There is a window in the front of the aircraft's nose cover that lets air through to the finned housing of the flight electronics. It needs a guard against stalks, insects and fingers.

The window is 104 mm wide and 26 mm high, with 10 mm corner radii. The guard goes behind it, bonded to the inside of the plastic front, which is flat for at least 5 mm all round the window. It meets the full airstream, spray drift and the wash-down jet, and carries no other load. We make 1,000 aircraft a year.

A flat guard at 1,000 a year needs no tool: it is laser cut from sheet. Stainless 304 resists spray and washing, and at 0.91 mm it is stiffer than a plastic mesh of that thickness. It is tumbled to take off the burrs, then powder coated.

The plate is 110 × 34 mm. It overlaps the window by 3 mm at the ends and 4 mm above and below, which gives the adhesive a land and stays within the 5 mm of flat.

Thirteen upright slots, 3 mm wide and 18 mm long, keep out stalks, fingers and insects as big as a bee. Midges and aphids still get through. The gaps between the housing's fins are 6.35 mm wide, so one insect does not block them, but what sticks there must be rinsed off at wash-down. The slots are spaced at 7 mm, so bars of 4 mm remain between them. The slots end 4 mm inside the window's edges, so adhesive squeezed out of the joint does not reach them. The open area is about 680 mm², a quarter of the window.

CAD program (CadQuery, mm):

```python
"""Grille."""

import cadquery as cq

GRILLE = (104, 26)
GRILLE_T = 0.91

w, h = GRILLE

result = (
    cq.Workplane("XY")
    .box(w + 6, h + 8, GRILLE_T, centered=(True, True, False))
    .edges("|Z")
    .fillet(10)
    .faces(">Z")
    .workplane(origin=(0, 0, 0))
    .pushPoints([(x, 0) for x in range(-42, 43, 7)])
    .slot2D(h - 8, 3, angle=90)
    .cutThruAll()
)
```
